Oil must not escape where a brass stem leaves the top of a porcelain bushing. One seal has to close two paths: along the stem, and between the porcelain and the metal cap above it.

Take the seal's mid-plane as datum. The stem is smooth and 12 mm in diameter. The porcelain has a 90° conical seat whose 33 mm mouth lies 1 mm below the datum and narrows downward to a 15 mm bore. The cap has a matching cone with its 33 mm mouth 1 mm above the datum, narrowing upward to a 12.5 mm hole. These are the tightened positions, and the seal alone carries the cap. Squeeze should lie between 10 and 30 %. Transformer oil up to 100 °C, winter air down to -30 °C, 20,000 pieces a year.

Nitrile rubber suits the oil and the temperature range. The section is thick, so the ring is compression moulded, not cut from sheet.

It is 30 mm across and 14 mm high, with 4 mm radii on the outer corners. Free, each rounded corner stands about 1.5 mm proud of its cone. Over the 9.7 mm from there to the middle of the stem's face, that is a squeeze of about 16 %. The cones push the rubber inward as they close, so the same nut force also seals on the stem. The bore is 11.6 mm, a light stretch on the 12 mm shank, and holds the ring in place during assembly.

The mould parts at the equator. The flash line then faces the open gap between the two mouths and stays off both sealing bands.

The part in CadQuery (millimetres):

```python
"""Ring gasket."""

import cadquery as cq

RING_GASKET_D, RING_GASKET_BORE, RING_GASKET_H, RING_GASKET_R = 30, 11.6, 14, 4  # free size; the seats squeeze it 16%

result = (
    cq.Workplane("XY")
    .circle(RING_GASKET_D / 2)
    .circle(RING_GASKET_BORE / 2)
    .extrude(RING_GASKET_H / 2, both=True)
    .faces("<Z or >Z")
    .edges(cq.selectors.RadiusNthSelector(-1))
    .fillet(RING_GASKET_R)
)
```
